The bell is the top of a small motor's rotor: it joins shaft, magnet ring and propeller. Heights are from the motor's mounting face, in mm.

The steel ring has a 26.00 bore and 27.8 outside, and ends at 12.0; its magnets end at 10.3. The windings below reach 11.6. The shaft's ground end, 3.02 in diameter, enters from 12.2 to 16.4, and a washer bears on the underside at 12.2. The propeller sits at 18, with a 5.1 bore, a 0.5 x 45° lead-in at the bore's foot and a hub 7 thick, under an M5 lock nut 5.8 high.

It turns anticlockwise, seen from above, at 25,000 rpm, with 9 N pulling up and up to 0.125 N m. The nut must not work loose, and the windings need air. Two to an aircraft, so 2,000 a year.

Everything that matters here must run true at 25,000 rpm, so seat, stub, shaft hole and ring spigot are turned about one axis, and only the openings are milled. 7075 is strong enough to have the propeller stub in one piece with the bell.

The stub is 5 mm across with a 0.4 mm root radius and ends at 32.3 mm, 1.5 past the nut. Drag on the propeller turns the nut clockwise, so an ordinary right-hand thread tightens itself. The shaft hole is 3.00 mm, a press fit that alone carries the thrust. Its drill point stops at 17.9 mm, so the stub stays solid.

The ring presses onto a 26.03 mm spigot that is 1.6 mm long and ends 0.1 mm above the magnets. Three spokes taper from 5.4 to 2.4 mm, each with a slot, and leave the rest open to air. At the rim's inner edge, 11.5 mm out, torque puts under 4 N on each. The underside clears the windings by 0.6 mm.

The model, in FreeCAD:

```python
"""Bell CCW."""

import math
import FreeCAD as App
import Part
from FreeCAD import Vector

BELL_D = 27.8
BEARING_W = 4
BEARING_Z = (0.2, 7.7)
TUBE_TOP = BEARING_Z[1] + BEARING_W
RING_BORE = 26
RING_Z = 4.6
RING_H = 7.4
LEAD_IN = 0.3
SPIGOT_D, SPIGOT_L = RING_BORE + 0.03, 1.6  # the ring is pressed on the bell, with retaining compound
RING_TOP = RING_Z + RING_H
RIM_BORE = 23
RIM_T = 1
WASHER_T = 0.5
BELL_UNDER = TUBE_TOP + WASHER_T
SPINDLE_D = 3
SPINDLE_L = 4.2
REAM_PAST, DRILL_PAST_REAM, DRILL_POINT = 0.1, 0.5, 0.9
SEAT_Z, SEAT_D = 18, 11
CROWN = [(10.8, 16.9), (12.7, 15.6), (13.4, 13.1), (BELL_D / 2, 12.6)]  # its last step is the chamfer round the rim
SPOKES, SPOKE_ROOT, SPOKE_TIP, SPOKE_R = 3, 5.4, 2.4, 2.2
SPOKE_SLOT_W, SPOKE_SLOT = 1.6, (5.9, 9.9)
STUB_D = 5
STUB_TOP = 32.3
STUB_ROOT_R = 0.4

Z = Vector(0, 0, 1)


def half_section(points):
    """The face (radius, height) that is revolved about z."""
    return Part.Face(Part.makePolygon([Vector(r, 0, z) for r, z in points + points[:1]]))


def round_z(shape):
    """The shape once for each spoke."""
    return [shape.rotated(Vector(), Z, i * 360 / SPOKES) for i in range(SPOKES)]


def bell_windows(outside, z, height):
    """What is cut away between the spokes, out to that diameter."""
    slope = (SPOKE_ROOT - SPOKE_TIP) / (BELL_D - SEAT_D)
    root, tip = (SPOKE_ROOT + slope * SEAT_D) / 2, SPOKE_TIP / 2 - slope * 4
    end = BELL_D / 2 + 4
    corners = [(0, -root), (end, -tip), (end, tip), (0, root), (0, -root)]
    spoke = Part.Face(Part.makePolygon([Vector(x, y, z) for x, y in corners])).extrude(Z * height)
    windows = Part.makeCylinder(outside / 2, height, Vector(0, 0, z))
    windows = windows.cut(Part.makeCylinder(SEAT_D / 2, height, Vector(0, 0, z)))
    for s in round_z(spoke):
        windows = windows.cut(s)
    upright = [e for e in windows.Edges
               if isinstance(e.Curve, Part.Line) and e.BoundBox.ZLength > height / 2
               and math.hypot(e.CenterOfMass.x, e.CenterOfMass.y) < BELL_D / 2]
    return windows.makeFillet(SPOKE_R, upright)


stub, spigot, foot, hole = STUB_D / 2, SPIGOT_D / 2, RING_TOP - SPIGOT_L, SPINDLE_D / 2
floor = BELL_UNDER + SPINDLE_L + REAM_PAST + DRILL_PAST_REAM
bell = half_section([(0, STUB_TOP), (stub - 0.5, STUB_TOP), (stub, STUB_TOP - 0.5), (stub, SEAT_Z), (SEAT_D / 2, SEAT_Z), *CROWN,
                     (BELL_D / 2, RING_TOP), (spigot, RING_TOP), (spigot, foot + LEAD_IN), (spigot - LEAD_IN, foot), (RIM_BORE / 2, foot),
                     (RIM_BORE / 2, BELL_UNDER), (hole + LEAD_IN, BELL_UNDER), (hole, BELL_UNDER + LEAD_IN), (hole, floor),
                     (0, floor + DRILL_POINT)]).revolve(Vector(), Z, 360)
stub_root = [e for e in bell.Edges
             if isinstance(e.Curve, Part.Circle) and abs(e.Curve.Center.z - SEAT_Z) < 0.1 and abs(e.Curve.Radius - stub) < 0.01]
bell = bell.makeFillet(STUB_ROOT_R, stub_root)
bell = bell.cut(bell_windows(BELL_D + 6, RING_TOP + RIM_T, SEAT_Z - RING_TOP)).removeSplitter()
bell = bell.cut(bell_windows(RIM_BORE, BELL_UNDER, RIM_T)).removeSplitter()

r = SPOKE_SLOT_W / 2
x1, x2 = SPOKE_SLOT[0] + r, SPOKE_SLOT[1] - r
slot = Part.Wire([
    Part.LineSegment(Vector(x1, -r, BELL_UNDER), Vector(x2, -r, BELL_UNDER)).toShape(),
    Part.Arc(Vector(x2, -r, BELL_UNDER), Vector(x2 + r, 0, BELL_UNDER), Vector(x2, r, BELL_UNDER)).toShape(),
    Part.LineSegment(Vector(x2, r, BELL_UNDER), Vector(x1, r, BELL_UNDER)).toShape(),
    Part.Arc(Vector(x1, r, BELL_UNDER), Vector(x1 - r, 0, BELL_UNDER), Vector(x1, -r, BELL_UNDER)).toShape(),
])
for s in round_z(Part.Face(slot).extrude(Z * (SEAT_Z - BELL_UNDER))):
    bell = bell.cut(s)

result = bell.removeSplitter()
Part.show(result)
```
